A lifter's leg has two parallel plates, 160 mm apart, that spread wider than the leg's box between them. The open side of each wide part must be closed against dust and scale, and the plates' edges need support.

- Measured from the centreline, the plates' edge runs from 110 mm at depth 530 to 225 at depth 610, then to 202 at depth 1,340, where one plate and the box's side walls end.
- The box's side wall stands 110 from the centreline. The closure must meet it at top and bottom.
- It goes in from the side after the plates are welded up, and is then welded to both.
- A coil pushes on the leg's face with up to 11 kN, shared by two sides. The lifted load, 17.5 t a leg and 200 mm to one side of the leg's middle, runs through the plates and the box, and strains what is welded along them.
- 100 a year.

One bent strip can follow the slope, the long side and the bottom, which leaves no corner seams to weld. It is laser-cut from 6 mm S355 and bent twice with an inner radius of 8, by about 57° at the shoulder and 88° at the bottom.

The strip is 158 wide, to go into the 160 gap between plates that are already welded. Welding can draw the plates together by about 1 mm, so a strip with a play of only 0.2 could jam; this one still has 1 mm to spare. In a true gap it leaves 1 mm on each side, which the welds fill. Its outer face lies about 1 mm inside the plates' edges on the slope and the side, and level with the shorter plate's end at the bottom. Both ends run in to the box's side wall.

Welded along both edges, it props the plates where they overhang the box by up to 115 mm, and closes the space. The push of 5.5 kN a side is small for it. The lifted load bends the leg with 172 kN x 0.2 m = 34 kNm; with the direct pull, that puts about 35 N/mm² on the strip's edges, a tenth of the steel's yield point.

The part in FreeCAD (millimetres):

```python
"""Wing. Closes the wide part of the leg."""

import math

import FreeCAD as App
import Part
from FreeCAD import Vector

LEG_T = 190
LEG_W = 220
PLATE_T = 15
WING_T = 6
WING_R = 8
LEG_IN = LEG_T - 2 * PLATE_T
WING_W = LEG_IN - 2  # it slips in between the welded plates, which welding can draw 1 closer
SHOULDER = 530
WIDE = 610
WING_END = 1340
WIDE_W = 450
WING_END_W = 404


def bent_strip(points, t, radius):
    """The section of a strip that is bent along its middle line."""
    pts = [Vector(x, y, 0) for x, y in points]
    dirs = [(b - a).normalize() for a, b in zip(pts, pts[1:])]
    normals = [Vector(-d.y, d.x, 0) for d in dirs]
    r = radius + t / 2
    sides = []
    for side in (-t / 2, t / 2):
        edges = []
        start = pts[0] + normals[0] * side
        for p, d1, d2, n1, n2 in zip(pts[1:-1], dirs, dirs[1:], normals, normals[1:]):
            half = d1.getAngle(d2) / 2
            setback = r * math.tan(half)
            bend_start = p - d1 * setback + n1 * side
            bend_mid = p + (d2 - d1).normalize() * (r / math.cos(half) - r) + (n1 + n2).normalize() * side
            bend_end = p + d2 * setback + n2 * side
            edges.append(Part.LineSegment(start, bend_start).toShape())
            edges.append(Part.Arc(bend_start, bend_mid, bend_end).toShape())
            start = bend_end
        edges.append(Part.LineSegment(start, pts[-1] + normals[-1] * side).toShape())
        sides.append(edges)
    first_end, last_end = [
        Part.LineSegment(p - n * (t / 2), p + n * (t / 2)).toShape()
        for p, n in ((pts[0], normals[0]), (pts[-1], normals[-1]))
    ]
    right, left = sides
    return Part.Face(Part.Wire(right + [last_end] + left[::-1] + [first_end]))


WING_LINE = [(LEG_W / 2 + 2, -SHOULDER - 6), (WIDE_W / 2 - 4, -WIDE - 2), (WING_END_W / 2 - 4, WING_T / 2 - WING_END), (LEG_W / 2, WING_T / 2 - WING_END)]

section = bent_strip(WING_LINE, WING_T, WING_R)
wing = section.translated(Vector(0, 0, -WING_W / 2)).extrude(Vector(0, 0, WING_W))

result = wing
Part.show(result)
```
